This is the foot of a painting robot and the sealed room for its first drive, in a Zone 1 booth. Inside pressure reaches 0.35 bar. Datum: floor plane, on the vertical axis; x forward, y left.

- Floor: four M10 on a 220 mm square, 12 mm pins at (115, -90) and (-90, 115). Nothing may stand below the floor plane.
- Top, z = 216: a deck 212 across and 12 thick lies flush. Its 188 spigot has a 1.5 mm O-ring. Twelve M5 on a 200 circle, first at 15°; 5 mm pin at (0, 100).
- Under the deck hangs a motor 60 square, at x = -58, down to z = 17.
- Outside: an M6 earth screw on the right at (-126, -89), z = 110, and an M8 earth bolt through the foot at (-90, -120). Hose brackets take M5 at (-51, ±125), (69, ±125) and (-144, ±60), z = 195. The zero mark takes two M4 in front, at y = 0 and 16, z = 202.

Hands must get in from both sides, behind and below; the plates will follow your openings. Three M4 earth points must be reachable from the left. A stop strike twists or tips the base with 1.8 kN m. Stay within 300 x 320 mm. We need 400 a year.

A closed room with four openings and a bored top suits a sand casting with cores. A356 keeps it light, and there are no weld seams to leak.

The body is a drum with 8 mm walls on a foot 260 mm square and 12 thick. The anchors sit 156 mm from the axis, so 1.8 kN m of twist puts 2.9 kN on each, and tipping 4.1 kN on each of two. Their seats are raised to 16 mm.

The top is bored in steps, 212 for the deck and 188 for its spigot, with a chamfer that squeezes the O-ring. The openings measure 140 x 100 at the sides, 146 x 142 behind and 108 x 148 below. Each has a machined rim with M5 threads 11 or 12 deep, which stay blind so that no air leaks along them. The lower plate's recess is 9 mm deep and keeps it off the floor. A ledge in the left opening carries the earth threads.

The raised frame round the lower opening reaches 9 mm past the plate's outline, which leaves 8 mm of metal between the plate's recess and the sealed room. With 2 mm, only 1.4 mm would part them where the frame meets the 10 mm floor. A core that lies 1 mm low and 1 mm aside would open that, and the room would leak.

CAD program (FreeCAD, mm):

```python
"""Base."""

import math

import FreeCAD as App
import Part
from FreeCAD import Vector

DRAFT = math.tan(math.radians(1.2))
STOCK = 2  # on cast faces that are machined
LEAD = 0.5  # lead-in of a seat
CORD = 1.5
CRUSH = 1.38
POINT = math.tan(math.radians(20))  # a 140 degree drill's cone
PITCH = {3: 0.5, 4: 0.7, 5: 0.8, 6: 1, 8: 1.25, 12: 1.75, 16: 1.5, 32: 1.5}
DOWELS = {3: 8, 4: 10, 5: 16, 6: 16, 10: 20}  # ISO 2338: diameter and length; half of each is pressed in
FOOT, FOOT_HIGH, FOOT_CORNER, DATUM = 260, 12, 20, 133
ANCHORS, ANCHOR_SEAT = 220, 16
DRUM_R, DRUM_SHOULDER, BASE_TOP, BASE_WALL = 128.5, 200, 216, 8
SIDE_PORT, SIDE_PORT_AT, SIDE_FACE = (176, 136), (10, 120), 134.5
REAR_PORT, REAR_PORT_AT, REAR_FACE = (182, 178), (0, 101), -154.5
BOTTOM_PORT, BOTTOM_PORT_AT, BOTTOM_DEPTH = (140, 180), (-54, 0), 9
PORT_CORNER, PORT_RIM = 15, 18
DECK_D = 212
DECK_THICK = 12
DECK_PCD = 200
DECK_OPENING = 188
DECK_DOWEL = DECK_PCD / 2  # left of the vertical axis
EARTH_LEDGE, EARTH_STUDS = 120, [(-50, z) for z in (119, 139, 159)]  # in the left port


def shift(x, y=0, z=0):
    return App.Placement(Vector(x, y, z), App.Rotation())


def spin(angle):
    return App.Placement(Vector(0, 0, 0), App.Rotation(Vector(0, 0, 1), angle))


def facing(way, at=0.0):
    """The placement whose z looks along way."""
    axis = {"X": Vector(1, 0, 0), "Y": Vector(0, 1, 0), "Z": Vector(0, 0, 1)}[way[1]]
    x = Vector(0, 1, 0) if way[1] == "X" else Vector(1, 0, 0)
    z = axis * (1 if way[0] == "+" else -1)
    return App.Placement(axis * at, App.Rotation(x, z.cross(x), z, "ZXY"))


def spots(way, at, points):
    """A place at each point, with its z along way. Points are (x, y) on Z planes, (x, z) on Y planes and (y, z) on X planes."""
    flip = 1 if way in ("+Z", "-Y", "+X") else -1
    return [facing(way, at) * shift(u, flip * v) for u, v in points]


def spot(way, at, point=(0, 0)):
    return spots(way, at, [point])[0]


def on(place, points):
    return [place * shift(u, v) for u, v in points]


def polar(r, angle, centre=(0, 0)):
    return centre[0] + r * math.cos(math.radians(angle)), centre[1] + r * math.sin(math.radians(angle))


def ring(pcd, count, start=0.0):
    return [polar(pcd / 2, start + 360 * k / count) for k in range(count)]


def grid(width, height):
    return [(i * width / 2, j * height / 2) for i, j in ((1, 1), (-1, 1), (-1, -1), (1, -1))]


def corners(u0, u1, v0, v1, r):
    """The corner circles of a rounded rectangle."""
    return [(u1 - r, v0 + r, r), (u1 - r, v1 - r, r), (u0 + r, v1 - r, r), (u0 + r, v0 + r, r)]


def panel(size, r, centre=(0, 0), inset=0.0):
    return corners(centre[0] - size[0] / 2 + inset, centre[0] + size[0] / 2 - inset,
                   centre[1] - size[1] / 2 + inset, centre[1] + size[1] / 2 - inset, r)


def wrap(circles, inset=0.0):
    """The closed line round circles (u, v, r), anticlockwise; a negative r is a hollow. Gives (start, middle, end) of each arc; straights lie between them."""
    circles = [(u, v, r - inset) for u, v, r in circles]
    normals = [math.degrees(math.atan2(b[1] - a[1], b[0] - a[0]) - math.acos(round((a[2] - b[2]) / math.dist(a[:2], b[:2]), 12)))
               for a, b in zip(circles, circles[1:] + circles[:1])]
    arcs = []
    for (u, v, r), come, go in zip(circles, normals[-1:] + normals, normals):
        sweep = (go - come) % 360 if r > 0 else -((come - go) % 360)
        arcs.append([polar(r, come + sweep * f, (u, v)) for f in (0, 0.5, 1)])
    return arcs


def outline(circles, inset=0.0, z=0.0):
    """The wire along wrap(circles), at height z."""
    arcs = [[Vector(u, v, z) for u, v in arc] for arc in wrap(circles, inset)]
    edges = []
    for (start, middle, end), following in zip(arcs, arcs[1:] + arcs[:1]):
        edges.append(Part.Arc(start, middle, end).toShape())
        if (following[0] - end).Length > 1e-4:
            edges.append(Part.LineSegment(end, following[0]).toShape())
    return Part.Wire(edges)


def prism(wire, way, a, b):
    """An outline drawn out along X, Y or Z from a to b."""
    place = facing("-Y", b) if way == "Y" else facing("+" + way, a)
    return Part.Face(wire).extrude(Vector(0, 0, b - a)).transformed(place.toMatrix())


def turned(profile, place=App.Placement(), blends=()):
    """A profile of (r, z) revolved about the z of a place. blends: (index of a corner, radius)."""
    points = [Vector(r, 0, z) for r, z in profile]
    radii = dict(blends)
    edges, bends = [], []
    for k, p in enumerate(points):
        if k not in radii:
            bends.append((p, p))
            continue
        r = radii[k]
        u = (points[k - 1] - p).normalize()
        v = (points[(k + 1) % len(points)] - p).normalize()
        half = u.getAngle(v) / 2
        start, end = p + u * (r / math.tan(half)), p + v * (r / math.tan(half))
        middle = p + (u + v).normalize() * (r / math.sin(half) - r)
        bends.append((start, end, middle))
    for bend, following in zip(bends, bends[1:] + bends[:1]):
        if len(bend) == 3:
            edges.append(Part.Arc(bend[0], bend[2], bend[1]).toShape())
        edges.append(Part.LineSegment(bend[1], following[0]).toShape())
    solid = Part.Face(Part.Wire(edges)).revolve(Vector(0, 0, 0), Vector(0, 0, 1), 360)
    return solid.transformed(place.toMatrix())


def block(x0, x1, y0, y1, z0, z1, edge=0):
    box = Part.makeBox(x1 - x0, y1 - y0, z1 - z0, Vector(x0, y0, z0))
    return box.makeFillet(edge, box.Edges) if edge else box


def blend(part, shape, r):
    """Adds a shape to a part and rounds the edges where the two meet."""
    old = Part.Compound(part.Edges + shape.Edges)
    whole = part.fuse(shape)
    meeting = []
    for e in whole.Edges:
        middle = e.valueAt((e.FirstParameter + e.LastParameter) / 2)
        if old.distToShape(Part.Vertex(middle))[0] > 0.01:
            meeting.append(e)
    return whole.makeFillet(r, meeting)


class Cut:
    """Like features, each under a place whose z points out of the work.

    kind: "tap" (d is the thread), "drill", "ream", "mill" (a round recess), "seat" (a bore that fits, with a lead-in),
    "slot" (runs for `run` along the place's x) or "face" (a cutter of d goes round the circles in `run`).
    above: how far metal stands over the place. lead: a seat's chamfer.
    """

    def __init__(self, kind, name, places, d, depth, through=False, above=0.0, run=None, lead=LEAD):
        self.kind = kind
        self.name = name
        self.places = places
        self.d = d
        self.depth = depth
        self.through = through
        self.above = above
        self.run = run
        self.lead = lead

    @property
    def core(self):
        return round(self.d - PITCH[self.d], 1) if self.kind == "tap" else self.d - 0.2 * (self.kind == "ream")

    @property
    def drilled(self):
        """Depth of the drill's full diameter."""
        return self.depth + (1 if self.kind == "ream" else 2 * PITCH[self.d])


def tapped(name, places, d, depth, through=False):
    return Cut("tap", name, places, d, depth, through)


def drilled(name, places, d, depth):
    return Cut("drill", name, places, d, depth, True)


def dowel_hole(name, place, d):
    return Cut("ream", name, [place], d, DOWELS[d] / 2)


def faced(name, places, d, above=STOCK):
    return Cut("mill", name, places, d, 0, above=above)


def stepped(name, place, steps, cords):
    """A cored bore in steps of (kind, d, depth from the place); the last one goes through. cords: the O-ring at the mouth of a diameter."""
    tops = [0] + [s[2] for s in steps]
    return [Cut(kind, f"{name} {d:g}", [place * shift(0, 0, -top)], d, depth - top, depth == steps[-1][2],
                lead=CRUSH * cords[d] if d in cords else LEAD)
            for (kind, d, depth), top in zip(steps, tops)]


def cored(cuts, out=20):
    """The core for a stepped bore, with stock left all round."""
    profile, z = [(0, out)], 0
    for k, c in enumerate(cuts):
        r = c.d / 2 - STOCK
        profile.append((r, -z + STOCK if k else out))
        z += c.depth
        profile.append((r, -z + (-STOCK - 1 if c.through else STOCK)))
    return turned([*profile, (0, profile[-1][1])], cuts[0].places[0])


def cutter(c):
    """What a feature takes out, about its place."""
    r, top = c.d / 2, c.above + 0.01 * (c.depth > 0)
    if c.kind == "face":
        return prism(outline(c.run, -r), "Z", 0, c.above + 1)
    if c.kind == "slot":
        return prism(outline([(0, 0, r), (c.run, 0, r)]), "Z", -c.depth, c.above + 1)
    if c.kind == "seat":
        return turned([(0, top), (r + c.lead + top, top), (r, -c.lead), (r, -c.depth), (0, -c.depth)])
    if c.kind == "mill" or c.through:
        return turned([(0, c.above + 1), (r, c.above + 1), (r, -c.depth), (0, -c.depth)])
    core = c.core / 2
    return turned([(0, top + 1), (r, top + 1), (r, -c.depth), (core, -c.depth), (core, -c.drilled), (0, -c.drilled - core * POINT)])


def machine(part, cuts):
    """Cuts the features into a part."""
    for c in cuts:
        tool = cutter(c)
        part = part.cut([tool.transformed(place.toMatrix()) for place in c.places])
    return part


SIDE_SCREWS = [(x, z) for x in (-80, 80) for z in (-50, 0, 50)] + [(0, -60), (0, 60)]
REAR_SCREWS = grid(164, 92) + grid(90, 160)
BOTTOM_SCREWS = [(x, y) for x in (-50, 0, 50) for y in (-81, 81)] + [(-61, 0), (61, 0)]
SIDE_PLACES = [spot("-Y", -SIDE_FACE, SIDE_PORT_AT), spot("+Y", SIDE_FACE, SIDE_PORT_AT) * spin(180)]
REAR_PLACE = spot("-X", REAR_FACE, REAR_PORT_AT) * spin(180)
BOTTOM_PLACE = spot("-Z", BOTTOM_DEPTH, BOTTOM_PORT_AT)
PORT_PADS, PAD_TOP = [(x, y) for x in (-51, 69) for y in (-125, 125)] + [(-144, -60), (-144, 60)], 195
MARK_SCREWS = spots("+X", 117, [(0, 202), (16, 202)])
EARTH_PLACE = spot("-Y", STOCK - REAR_PORT[0] / 2, (-126, 110))
LEDGE_PLACES = spots("+Y", EARTH_LEDGE, EARTH_STUDS)
DECK_SCREWS = ring(DECK_PCD, 12, 15)
DECK_BORE = stepped("deck seat", spot("+Z", BASE_TOP), [("seat", DECK_D, DECK_THICK), ("seat", DECK_OPENING, DECK_THICK + 16)], {DECK_OPENING: CORD})
BASE_CUTS = [
    Cut("face", "foot", [spot("-Z", 0)], 63, 0, above=STOCK, run=panel((FOOT, FOOT), 5, inset=20)),
    Cut("face", "bottom plate's recess", [BOTTOM_PLACE], 19.05, 0, above=BOTTOM_DEPTH, run=panel(BOTTOM_PORT, 6, inset=8.5)),
    tapped("bottom plate", on(BOTTOM_PLACE, BOTTOM_SCREWS), 5, 12),
    drilled("anchor bolts", spots("-Z", 0, grid(ANCHORS, ANCHORS)), 12, ANCHOR_SEAT + STOCK),
    Cut("ream", "dowels", spots("-Z", 0, [(115, -90), (-90, 115)]), 12, FOOT_HIGH, True),
    tapped("earth bolt", spots("-Z", 0, [(-90, -120)]), 8, FOOT_HIGH, True),
    faced("top", [spot("+Z", BASE_TOP)], 232),
    *DECK_BORE,
    tapped("deck", spots("+Z", BASE_TOP - DECK_THICK, DECK_SCREWS), 5, 11),
    dowel_hole("deck's dowel", spot("+Z", BASE_TOP - DECK_THICK, (0, DECK_DOWEL)), 5),
    tapped("hose bracket pads", spots("+Z", PAD_TOP, PORT_PADS), 5, 8),
    Cut("face", "side port", SIDE_PLACES, 50, 0, above=STOCK, run=panel(SIDE_PORT, 6, inset=8)),
    tapped("side plate", [p for place in SIDE_PLACES for p in on(place, SIDE_SCREWS)], 5, 11),
    Cut("slot", "side datum", [spot("-Y", -DATUM, (-30, 7))], 19.05, 0, above=STOCK, run=60),
    Cut("slot", "anchor seats", [spot(way, y, (x - 12, ANCHOR_SEAT + 19.05 / 2)) for way, y in (("-Y", -98), ("+Y", 98)) for x in (-ANCHORS / 2, ANCHORS / 2)], 19.05, 0, above=26, run=24),
    Cut("mill", "earth screw's seat", [EARTH_PLACE], 15.875, 0, above=STOCK),
    tapped("earth screw", [EARTH_PLACE], 6, 10),
    Cut("slot", "earth ledge", [LEDGE_PLACES[0] * spin(-90) * shift(-12)], 15.875, 0, above=STOCK, run=53),
    tapped("earth studs", LEDGE_PLACES, 4, 7),
    Cut("face", "rear port", [REAR_PLACE], 50, 0, above=STOCK, run=panel(REAR_PORT, 6, inset=8)),
    tapped("rear plate", on(REAR_PLACE, REAR_SCREWS), 5, 11),
    Cut("slot", "front datum", [spot("+X", DATUM, (-30, 7))], 19.05, 0, above=STOCK, run=60),
    Cut("slot", "zero mark's recess", MARK_SCREWS[:1], 15.875, 0, above=10, run=16),
    tapped("zero mark", MARK_SCREWS, 4, 7.5),
]


def base_skin():
    top_r = DRUM_R - (DRUM_SHOULDER - FOOT_HIGH) * DRAFT
    foot = panel((FOOT, FOOT), FOOT_CORNER)
    part = turned([(0, 0), (DRUM_R + FOOT_HIGH * DRAFT, 0), (top_r, DRUM_SHOULDER + 3), (115, DRUM_SHOULDER + 9), (112.5, BASE_TOP + STOCK), (0, BASE_TOP + STOCK)], blends=[(2, 8), (3, 7)])
    part = part.cut([block(-70, 70, y, y + 20, PAD_TOP + 2, 230) for y in (-137, 117)])
    part = blend(part, prism(outline(panel(SIDE_PORT, PORT_CORNER, SIDE_PORT_AT)), "Y", -SIDE_FACE - STOCK, SIDE_FACE + STOCK), 5)
    part = blend(part, prism(outline(panel((REAR_PORT[0], REAR_PORT[1] + 1), PORT_CORNER, (0, REAR_PORT_AT[1] - 0.5))), "X", REAR_FACE - STOCK, -60), 4)

    slab = Part.makeLoft([outline(foot, z * DRAFT, z) for z in (-STOCK, FOOT_HIGH)], True, True)
    slab = slab.makeFillet(3, [e for e in slab.Edges if e.CenterOfMass.z > FOOT_HIGH - 0.01])
    part = part.fuse(slab)

    root = turned([(0, FOOT_HIGH - 1), (DRUM_R + 6, FOOT_HIGH - 1), (DRUM_R + 6, FOOT_HIGH - 0.2), (DRUM_R - 0.2, FOOT_HIGH - 0.2), (DRUM_R - 0.4, FOOT_HIGH + 8), (0, FOOT_HIGH + 8)], blends=[(3, 5)])
    part = part.fuse(root.common(prism(outline(foot, 3.5), "Z", 0, 2 * FOOT_HIGH)))

    part = part.fuse(block(-113, -80, 2 - REAR_PORT[0] / 2, REAR_PORT[0] / 2 - 2, FOOT_HIGH - 1, FOOT_HIGH + PORT_CORNER))  # metal round the bottom plate's rear screws
    for way, at in (("Y", -DATUM - STOCK), ("X", DATUM - 12)):
        part = part.fuse(prism(outline([(23.9, -STOCK + 1, 1), (20.6, 9.5, 4), (-20.6, 9.5, 4), (-23.9, -STOCK + 1, 1)]), way, at, at + 12 + STOCK))
    for x, y in grid(ANCHORS, ANCHORS):
        part = part.fuse(Part.makeLoft([outline([(x, y, 11), (0.75 * x, 0.75 * y, 11)], inset, z) for inset, z in ((-1.5, FOOT_HIGH - 1), (0, FOOT_HIGH + 2.5))], True, True))
        part = part.fuse(Part.makeCone(10.5, 10, ANCHOR_SEAT + STOCK - FOOT_HIGH, Vector(x, y, FOOT_HIGH)))
    for x, y in PORT_PADS:
        if x > REAR_FACE / 2:
            pad = prism(outline(corners(x - 9, x + 9, PAD_TOP - 15, PAD_TOP, 2)), "Y", *sorted((0.7 * y, (SIDE_FACE - 0.5) * y / abs(y))))
        else:
            pad = prism(outline(corners(y - 9, y + 9, PAD_TOP - 15, PAD_TOP, 2)), "X", REAR_FACE + 0.5, -95)
        part = part.fuse(pad)
    return part


def base_room():
    r, roof, frame = DRUM_R - BASE_WALL, BASE_TOP - DECK_THICK - 16, 26
    part = turned([(0, FOOT_HIGH - 2), (r, FOOT_HIGH - 2), (r - 3.7, roof), (0, roof)], blends=[(1, 8), (2, 8)])
    x, z = SIDE_PORT_AT
    part = part.fuse(block(x - SIDE_PORT[0] / 2 + BASE_WALL, x + SIDE_PORT[0] / 2 - BASE_WALL, 17 - SIDE_FACE, SIDE_FACE - 17, z - SIDE_PORT[1] / 2 + BASE_WALL, z + SIDE_PORT[1] / 2 - BASE_WALL, 8))
    part = part.fuse(block(REAR_FACE + 17, -40, BASE_WALL - REAR_PORT[0] / 2, REAR_PORT[0] / 2 - BASE_WALL, frame + 1, roof - 7, 8))
    part = part.cut(prism(outline(panel(BOTTOM_PORT, PORT_CORNER, BOTTOM_PORT_AT, -9)), "Z", 0, frame))  # leaves 8 mm of metal beside the bottom plate's recess
    part = part.cut(Part.makeCylinder(10, 18, Vector(EARTH_PLACE.Base.x, -90, EARTH_PLACE.Base.z), Vector(0, 1, 0)))
    part = part.fuse(prism(outline(panel(SIDE_PORT, 10, SIDE_PORT_AT, PORT_RIM)), "Y", -SIDE_FACE - 10, SIDE_FACE + 10))
    (x, low), (_, high) = EARTH_STUDS[::2]
    part = part.cut(block(x - 25, x + 7, EARTH_LEDGE - 12, EARTH_LEDGE + STOCK, low - 8, high + 25))
    part = part.fuse(prism(outline(panel(REAR_PORT, 10, REAR_PORT_AT, PORT_RIM)), "X", REAR_FACE - 10, -100))
    part = part.fuse(prism(outline(panel(BOTTOM_PORT, 4, BOTTOM_PORT_AT, PORT_RIM - 2)), "Z", -10, frame + 5))
    part = part.fuse(prism(outline(panel(BOTTOM_PORT, PORT_CORNER, BOTTOM_PORT_AT, 1)), "Z", -10, BOTTOM_DEPTH - STOCK))
    return part.fuse(cored(DECK_BORE, 10))


skin = base_skin()
room = base_room()

part = machine(skin.cut(room), BASE_CUTS)

result = part.removeSplitter()
Part.show(result)
```
